A greenhouse robot carries its body on ten short supports above a welded steel frame. Heights are from the floor.

- Below: a 40 mm square steel tube with a 2 mm wall, its top face at 218 mm. The support stands centred on it.
- Above: a steel pad, 44 mm square and 10 mm thick, its underside at 327 mm. An M8 screw comes down through its centre and ends up to 3 mm below the pad.
- Load on any one support: 1 kN down, when someone kneels on the deck, or 500 N sideways at the top.
- Damp air, with dew.
- 300 a year.

The gap from 218 to 327 mm fixes the length at 109 mm. I use the frame's own tube, 40 × 40 × 2 in S235: it stands flush on the member below, welds to it without a change of material, and leaves a 2 mm ledge under the 44 mm pad for a fillet weld. The hollow middle also takes the end of the M8 screw, which a solid block would need a hole for.

Strength is no issue. Kneeling gives 1,000 N over about 300 mm², or 3 MPa. The sideways push gives 500 × 109/3,540 = 15 MPa at the foot. So the piece needs nothing but two square saw cuts, and is painted with the frame after welding.

The part in OpenSCAD (millimetres):

```openscad
// Upright, drawn lying along x with its middle at the origin. On the robot it stands on end, from 218 to 327 mm above the floor.

$fn = 96;

TUBE = 40;
TUBE_WALL = 2;
TUBE_R = 3;
PLATE = 10;
FRAME_LOW = 178;
FRAME_TOP = FRAME_LOW + TUBE;
DECK_Z = 340;
DECK_T = 3;
UPRIGHT_L = DECK_Z - DECK_T - PLATE - FRAME_TOP;

module rounded_square(size, r) {
    offset(r = r) square(size - 2 * r, center = true);
}

rotate([90, 0, 90])
    linear_extrude(height = UPRIGHT_L, center = true)
        difference() {
            rounded_square(TUBE, TUBE_R);
            rounded_square(TUBE - 2 * TUBE_WALL, TUBE_R - TUBE_WALL);
        }
```
